Over the last 20 mm or so of an air cylinder's stroke, this sleeve on the piston rod must enter a lip seal for 25 mm and shut the wide way out for the air. From the piston's seat (z = 0), the seal's lip stands at z = 7.6 at the end of the stroke, in a bore that is 26 mm wide beyond it and blocked by a bush at z = 34. The sleeve slides onto a plain 13.97 mm stud and is squeezed with 11.7 kN between the piston and a rod shoulder 19.3 mm across; it must also hold down a polyurethane buffer's flange, 2 mm thick with a 23.2 mm bore. It goes in at 500 mm/s, two shifts a day, and 6,000 are needed a year.

Its length comes from the bush: 32 mm leaves 2 mm clear at the end of the stroke. The lip closes on it about 21 mm before that.

The last 4 mm taper from 25 to 22.5 mm. The seal's lip is smaller than 25 mm when free, so a square edge at 500 mm/s would cut it; the taper spreads it gently.

At the piston end a neck of 23 mm, 1.8 mm long, passes through the buffer's flange. The shoulder above it squeezes the 2 mm flange by 0.2 mm, while the sleeve itself bottoms on the piston, metal to metal.

The tightest spot is the rod's shoulder, 19.3 mm outside and 15 mm inside over the chamfers: 11,700 N / 117 mm² = 100 MPa. 6061-T6 carries that with ample margin and stays light. It is turned and reamed from bar to 14 mm, so that outside and bore are concentric for the seal.

The model, in CadQuery:

```python
"""Cushion sleeve."""

import cadquery as cq

EDGE = 0.3
LEAD = 0.5
BUFFER_FLANGE_BORE, BUFFER_FLANGE = 23.2, 2  # pinched under the cushion sleeve's shoulder
STUD_BORE = 14
CUSHION_D, CUSHION_LENGTH, CUSHION_TIP_D, CUSHION_TAPER = 25, 32, 22.5, 4
CUSHION_NECK_D, CUSHION_NECK = BUFFER_FLANGE_BORE - 0.2, BUFFER_FLANGE - 0.2


def half_section(*points):
    """A round piece's half section through (diameter, z) points, to be revolved about z."""
    return cq.Workplane("XZ").polyline([(d / 2, z) for d, z in points]).close()


def cushion_profile():
    return [(CUSHION_TIP_D, CUSHION_LENGTH), (CUSHION_D, CUSHION_LENGTH - CUSHION_TAPER), (CUSHION_D, CUSHION_NECK)]


def cushion_neck_profile():
    return [(CUSHION_NECK_D - 2 * EDGE, 0), (CUSHION_NECK_D, EDGE), (CUSHION_NECK_D, CUSHION_NECK)]


sleeve = (
    half_section((0, CUSHION_LENGTH), *cushion_profile(), *cushion_neck_profile()[::-1], (0, 0))
    .revolve(360, (0, 0), (0, 1))
    .faces(">Z")
    .workplane(origin=(0, 0, CUSHION_LENGTH))
    .hole(STUD_BORE)
    .edges(cq.selectors.RadiusNthSelector(0))
    .chamfer(LEAD)
)

result = sleeve
```
